Eight contact springs of an RJ45 socket must be held in line before and after they are soldered to a board. Datum: the board's front face on the socket's axis; forward is negative y, z up.

- Spring shanks: 0.7x0.4 mm, 1.02 apart from x -3.57, alternately at z 3.75 and 2.0. Pushed in from the front, their 1.1 mm collars seat at y -1.4.
- Spring tips: 0.48 wide, ending near y -2.5, lightly preloaded with undersides at z -0.85; a plug lifts their tops to z 1.1 and moves them about 0.75 rearward. They must never touch.
- Housing: a pocket 11.6 wide, z 3.8 to 7.0, from y -2.3 to -13.5; its middle 8.8 belongs to the springs. Below it, an opening 8.9 wide from z -2.1 up, reaching y -4.3.
- A press anvil must reach the board's front above z 5.5, to back it while the wire contacts (IDCs) are pressed in from behind. Their pins come 0.5 out of the board's front, the nearest at x ±2.54 from z 4.95 up.
- Soldering heat nearby; V-0.

Quantity: 2,000,000 a year.

A 1.0 mm wall carries eight rectangular holes, each 0.04 mm smaller than its shank both ways, so the springs are gripped as they go in. Funnels on the front lead their points. Feet hold the wall 0.4 mm off the board.

In front of the wall is a shelf at z -0.85. Its ramp rises at about 23°, shallow enough for the tips to slide up during insertion and rest there preloaded. Nine ribs, 0.4 mm thick, leave 0.62 mm for each 0.48 mm spring. They reach z 1.4, above the highest tip, and lean back by 18°, since the tips move rearward as they rise.

Two runners, 1.3 mm wide, slide along the sides of the housing's pocket and leave the middle to the springs. Their rear ends are cut away on a slope above z 5.5 for the anvil.

PBT-GF30 V-0 keeps its shape beside the soldering iron. It is injection moulded in a plain two-plate tool, since holes, shelf and comb are all open along the draw.

CAD program (CadQuery, mm):

```python
"""Spring carrier. Holds the eight springs in line. Origin: on the board's front face."""

from math import radians, tan
import cadquery as cq

DRAFT = 0.5
PLAY = 0.1
NOSE_H = 16.0
WALL = 1.0
PORT_H = 6.8
PORT_FLOOR = -4.0
POCKET_W = 11.6
RAIL_GAP = 8.8
RAIL_Z, ROOF_Z = PORT_FLOOR + PORT_H + WALL, NOSE_H / 2 - WALL
CARRIER_W, CARRIER_FOOT, CARRIER_TOP, STANDOFF = POCKET_W - 2 * PLAY, -1.9, 4.75, 0.4
RUNNER_L, NECK_Z, ANVIL, GRIP, FUNNEL = 7.5, 5.5, 3.0, 0.04, 0.15
RIB_T, RIB_L, RIB_TOP, RIB_LEAD, RIB_LAND = 0.4, 1.7, 1.4, 0.25, 0.1  # pointed ribs, higher than a plug lifts the springs' tips
RIB_RAKE = 18  # degrees: the ribs' points lean back, as the tips do on their way up
SHELF_L, SHELF_FLAT, SHELF_LAND = 2.6, 1.3, 0.5  # a ramp so shallow that the tips slide up it; it begins behind the plug's nose
PITCH = 1.02
STRIP_T = 0.4
LOOP_Y = 2.6
LOOP_Z = 3.6
SPRING_ANGLE = 23.5
BEAM_L = 10.7
ODD, EVEN = (3.75, 3.25), (2.0, 3.5)  # heights of tail and loop: so far apart, the tails of pairs 3-6 and 4-5 don't couple
SHANK_W = 0.7
BEAM = cq.Location((0, LOOP_Y, LOOP_Z), (-SPRING_ANGLE, 0, 0))  # a spring's own frame: y runs down its beam. Its place counts y from the socket's face, 14.9 in front of the board; only its height is used here
SHELF_Z = (BEAM * cq.Location((0, BEAM_L, -STRIP_T / 2))).toTuple()[0][2]
SPRING_AT = {n: ((n - 4.5) * PITCH, (ODD if n % 2 else EVEN)[0]) for n in range(1, 9)}


def across(y):
    """The plane square to the plug's axis, facing forward; its coordinates are x and z."""
    return cq.Workplane("XZ", origin=(0, y, 0))


def mirrored(half):
    """An outline from its half with positive first coordinates."""
    return [*half, *((-u, v) for u, v in reversed(half))]


def drafted(start, end, width, low, high, x=0):
    """A prism along y that narrows by the draft from start to end."""
    return across(start).center(x, (low + high) / 2).rect(width, high - low).extrude(start - end, taper=DRAFT)


back, front = -STANDOFF, -STANDOFF - WALL

carrier = cq.Workplane("XY")
for side in (-1, 1):  # runners between the housing's rails and its roof
    carrier = carrier.add(
        drafted(back, front - RUNNER_L, (CARRIER_W - RAIL_GAP) / 2, RAIL_Z + 2 * PLAY, ROOF_Z, side * (CARRIER_W + RAIL_GAP) / 4)
    )
carrier = carrier.combine()

# room for the anvil that the IDCs are pressed in against
anvil = (
    cq.Workplane("YZ")
    .polyline([(0, NECK_Z), (0, ROOF_Z), (-ANVIL, ROOF_Z), (front, NECK_Z)])
    .close()
    .extrude(CARRIER_W, both=True)
)
carrier = carrier.cut(anvil)

# wall that grips the shanks
wall = (
    across(back)
    .moveTo(0, CARRIER_FOOT)
    .rect(CARRIER_W, CARRIER_TOP - CARRIER_FOOT, centered=(True, False))
    .pushPoints(list(SPRING_AT.values()))
    .rect(SHANK_W - GRIP, STRIP_T - GRIP)
    .extrude(WALL)
)
carrier = carrier.union(wall)

for x, z in SPRING_AT.values():  # funnels
    funnel = (
        cq.Workplane("YZ", origin=(x, front, z))
        .polyline([(0, STRIP_T / 2 + FUNNEL), (0, -STRIP_T / 2 - FUNNEL), (STRIP_T + 2 * FUNNEL, 0)])
        .close()
        .extrude((SHANK_W - GRIP) / 2, both=True)
    )
    carrier = carrier.cut(funnel)

# shelf that the springs' tips ride up and press on
shelf = (
    cq.Workplane("YZ", origin=(0, front, 0))
    .polyline([
        (0, CARRIER_FOOT),
        (0, SHELF_Z),
        (-SHELF_FLAT, SHELF_Z),
        (-SHELF_L, CARRIER_FOOT + SHELF_LAND),
        (-SHELF_L, CARRIER_FOOT),
    ])
    .close()
    .extrude(4 * PITCH + RIB_T / 2, both=True)
)
carrier = carrier.union(shelf)

# comb that keeps them apart
rib_h = RIB_TOP - CARRIER_FOOT - SHELF_LAND
rib_outline = mirrored([(RIB_LAND / 2, -RIB_L), (RIB_T / 2, RIB_LEAD - RIB_L), (RIB_T / 2, 0)])
rib = cq.Solid.extrudeLinear(
    cq.Wire.makePolygon([cq.Vector(u, v, 0) for u, v in rib_outline], close=True),
    [],
    cq.Vector(0, rib_h * tan(radians(RIB_RAKE)), rib_h),
)
comb = (
    cq.Workplane("XY", origin=(0, front, CARRIER_FOOT + SHELF_LAND))
    .rarray(PITCH, 1, 9, 1)
    .eachpoint(lambda loc: rib.moved(loc), useLocalCoordinates=True)
)
carrier = carrier.union(comb)

# feet
feet = (
    across(0)
    .pushPoints([(side * (CARRIER_W - WALL) / 2, CARRIER_FOOT) for side in (-1, 1)])
    .rect(WALL, RAIL_Z - CARRIER_FOOT, centered=(True, False))
    .extrude(STANDOFF)
)
carrier = carrier.union(feet)

result = carrier
```
